- Job: a pocket on the back of a desk figure for small scissors, up to 60 mm long, with closed blades up to 10 mm wide. They go in from above, blades down.
- Mates with a flat on the figure's back, 62 mm wide and 37 mm high, with 8 mm corners. Datum: the middle of the flat's lower edge. Four screw wells, 6 mm across, open in the flat 18 mm to each side, 11.5 and 28 mm up; the pocket covers them.
- Two screw bosses lie behind the flat, 19 mm up and 10 mm to each side. They take 2.3 × 8 screws with 4.4 mm heads, driven from behind. Their holes are 8 mm deep.
- A round head overhangs the flat by about 6 mm, starting 46 mm up. The pocket's mouth must leave a hand room below it. The head is turned by hand, and its two ears can then pass behind the flat, from 49 mm up and as far as 21.5 mm out.
- Load: the scissors and the fingers that push them in.
- Indoors; 30,000 a year.

Scissors need a deep, open pocket, and the figure's flat can serve as its front wall. That leaves a simple ABS shell, open to the front and above, which moulds without slides. The top edge slopes 2.7° so that the mould halves shut off cleanly along it.

It is 60 mm wide and 32 mm high, inside the flat's outline, and stands out 16.5 mm. With 1.5 mm walls the pocket is about 15 mm deep from front to back, so the handles can stand behind the overhanging head. They don't clear its ears: the pocket's floor is 2.5 mm up, so 60 mm scissors reach 62.5 mm up, and must come out before an ear is turned to the back.

Both screws pass through towers that cross the pocket, 7.8 mm across at the joint. Set 20 mm apart, they leave about 11.9 mm between them for 10 mm blades. The flat's four wells lie outside this gap. Each screw head sits at the bottom of a 5 mm well, on 1.8 mm of plastic, so 6.2 mm of the screw enters the boss. Its point takes 1.8 mm of that and the hole's lead-in 0.4 mm, so 4 mm of full thread bites. The outer edges have a radius of about 6.5 mm.

The part in FreeCAD (millimetres):

```python
"""Backpack. An open pocket for small scissors.

The origin lies in the plane of the flat, 8 mm below the middle of its lower edge; y runs up.
"""

import FreeCAD as App
import Part
from FreeCAD import Vector
from math import radians, sqrt, tan

WALL = 1.8
THIN = 1.5  # the pocket's walls
DRAFT, ROOT_R = 1, 0.5
CLEAR_D = 2.6
WELL_D = 5
TOWER_D = 7.8
PACK_WIDE, PACK_Z, PACK_Y, PACK_ROUND = 60, (9, 41), (35, 51.5), 7
PACK_SCREWS = [(-10, 27), (10, 27)]


def lean(depth, angle=DRAFT):
    return abs(depth) * tan(radians(angle))


def pin(d, root, tip, draft=0.6):
    """A drafted boss or cored hole along z, d across at its tip."""
    return Part.makeCone(d / 2, d / 2 + lean(tip - root, draft), abs(root - tip),
                         Vector(0, 0, tip), Vector(0, 0, 1 if root > tip else -1))


def screw_well(mouth, joint):
    """Counterbore and clearance hole of a screw tower that ends at the joint face."""
    way = 1 if joint > mouth else -1
    well = pin(WELL_D, mouth, joint - way * WALL)
    return well.fuse(pin(CLEAR_D, joint - way * WALL, joint))


def rounded_frame(wide, z, corner, level):
    x, (low, high) = wide / 2, z
    k = corner * (1 - sqrt(0.5))

    def at(u, v):
        return Vector(u, v, level)

    return Part.Wire([curve.toShape() for curve in (
        Part.LineSegment(at(-x + corner, low), at(x - corner, low)),
        Part.Arc(at(x - corner, low), at(x - k, low + k), at(x, low + corner)),
        Part.LineSegment(at(x, low + corner), at(x, high - corner)),
        Part.Arc(at(x, high - corner), at(x - k, high - k), at(x - corner, high)),
        Part.LineSegment(at(x - corner, high), at(-x + corner, high)),
        Part.Arc(at(-x + corner, high), at(-x + k, high - k), at(-x, high - corner)),
        Part.LineSegment(at(-x, high - corner), at(-x, low + corner)),
        Part.Arc(at(-x, low + corner), at(-x + k, low + k), at(-x + corner, low)),
    )])


def pack_skin(inset=0.0):
    """z runs backwards from the flat."""
    high = PACK_Y[1] - PACK_Y[0] - inset
    wide, corner = PACK_WIDE - 2 * inset, PACK_ROUND + 0.5 - inset
    low, far = PACK_Z[0] + inset, PACK_Z[1] + 20
    d = lean(high)
    skin = Part.makeLoft([
        rounded_frame(wide, (low, far), corner, 0),
        rounded_frame(wide - 2 * d, (low + d, far - d), corner - d, high),
    ], True, True)
    rim = [e for e in skin.Edges if e.BoundBox.ZMin > high - 0.01]
    return skin.makeFillet(PACK_ROUND - 0.5 - inset, rim)


def pack_mouth():
    deep = PACK_Y[1] - PACK_Y[0]
    points = [(PACK_Z[1], -1), (PACK_Z[1] - lean(deep, 3), deep + 1), (70, deep + 1), (70, -1)]
    corners = [Vector(-PACK_WIDE, y, z) for y, z in points]
    return Part.Face(Part.makePolygon(corners + corners[:1])).extrude(Vector(2 * PACK_WIDE, 0, 0))


deep = PACK_Y[1] - PACK_Y[0]
floor = deep - THIN
part = pack_skin().cut(pack_skin(THIN)).cut(pack_mouth())

towers = [pin(TOWER_D, floor, 0).translated(Vector(x, y, 0)) for x, y in PACK_SCREWS]
part = part.multiFuse(towers).removeSplitter()

# a radius at the root of each tower: the only full circles on the floor
roots = [e for e in part.Edges
         if len(e.Vertexes) == 1 and isinstance(e.Curve, Part.Circle)
         and abs(e.CenterOfMass.z - floor) < 0.01]
part = part.makeFillet(ROOT_R, roots)

for x, y in PACK_SCREWS:
    part = part.cut(screw_well(deep, 0).translated(Vector(x, y, 0)))

result = part
Part.show(result)
```
